At each end of a linear axis the carriage needs a soft stop, 2,000 a year in all. Take the screw's axis and the end block's face as datum. The block has a 16 mm bore on the axis, at least 5 mm deep, and a hole 2.5 mm wide and 3.5 mm deep, 10.5 mm above the axis. At the motor's end an M3 set screw, 3 mm behind the block's face, reaches in from the side to 7.75 mm from the axis. A 12 mm screw turns in the middle. At the end of its stroke the carriage's arch stands 11 mm from the block. Its end face surrounds the screw above and at the sides, up to 10 mm above the axis, with a 13.5 mm opening that runs downward. Higher up, the carriage's plastic cap ends level with the arch, and a strip clamp stands 4.1 mm out from the block, so the two meet after 6.9 mm of overrun. A guide block's top, 8.5 mm below the axis, may pass under the stop. The surrounding tunnel leaves 13 mm of radius. A slow overrun presses with 3,400 N; grease is present.

The stop must fill the 11 mm gap, match the arch and leave the guide block free. I mould it in TPU, which is elastic and stands grease.

The head is a horseshoe 25 mm across, open below by 13.5 mm like the arch, so it clears the screw by 0.75 mm. It ends 6.5 mm below the axis, 2 mm above the guide block. About 200 mm² meets the carriage, or 17 MPa at 3,400 N; how far it gives must be tested. The test also settles the TPU's hardness, and has two limits. TPU keeps its volume, so once the head is about 2.5 mm shorter it has swollen by the 0.75 mm and rubs on the screw. At 6.9 mm the carriage's cap strikes the strip clamp.

A spigot 16.4 mm in diameter and 4.5 mm long presses into the 16 mm bore. Being round, it could turn and put the head in the guide block's way, so a 2.4 mm peg keeps it upright. TPU creeps and the press eases, so at the motor's end the set screw bites 0.25 mm into the spigot, and at the other end the stop is glued in. The mould parts at the shoulder: head in the cavity, spigot and peg in the core, with 1° of draft on head and bore, and no slide.

CAD program (CadQuery, mm):

```python
"""Buffer. End stop. Its head is a horseshoe that meets the carriage's arch, and the guide block passes under it. Its shoulder is z = 0, the screw's axis is x = y = 0, and y is up."""

import math
import cadquery as cq

AXIS_Z = 26
END_ROOM = 11  # from the carriage's arch to the block, at the end of the stroke
LEAD_IN = 0.4
THROUGH_D = 16
BUFFER_D, BUFFER_SPIGOT, BUFFER_GRIP = 25, 4.5, 0.4
BUFFER_Z = 19.5  # counts from the unit's underside, as AXIS_Z does; the head ends 2 above the guide block
BUFFER_PEG = (2.4, 3)
BUFFER_PEG_AT = 10.5
ARCH_W = 13.5  # the opening of the carriage's arch, and of the head
DRAFT = 1


def turned(outline):
    """A solid of revolution about z, from its corners (radius, z)."""
    return cq.Workplane("XZ").polyline(outline).close().revolve(360, (0, 0), (0, 1))


lean = math.tan(math.radians(DRAFT))
spigot, bore, peg = (THROUGH_D + BUFFER_GRIP) / 2, ARCH_W / 2, BUFFER_PEG[0] / 2
foot = BUFFER_Z - AXIS_Z
toe = math.sqrt((BUFFER_D / 2) ** 2 - foot**2)

head = (
    cq.Sketch()
    .segment((bore, 0), (bore, foot))
    .segment((toe, foot))
    .arc((0, BUFFER_D / 2), (-toe, foot))
    .segment((-bore, foot))
    .segment((-bore, 0))
    .arc((0, bore), (bore, 0))
    .assemble()
    .vertices("<Y")
    .fillet(1)
    .reset()
)
buffer = (
    cq.Workplane("XY")
    .placeSketch(head)
    .extrude(END_ROOM, taper=DRAFT)
    .union(turned([(bore, 0), (spigot, 0), (spigot, 1 - BUFFER_SPIGOT), (spigot - LEAD_IN, -BUFFER_SPIGOT), (bore + BUFFER_SPIGOT * lean, -BUFFER_SPIGOT)]))
    .union(
        turned([(0, 0), (peg, 0), (peg, LEAD_IN - BUFFER_PEG[1]), (peg - LEAD_IN, -BUFFER_PEG[1]), (0, -BUFFER_PEG[1])])
        .translate((0, BUFFER_PEG_AT, 0))
    )
)

result = buffer
```
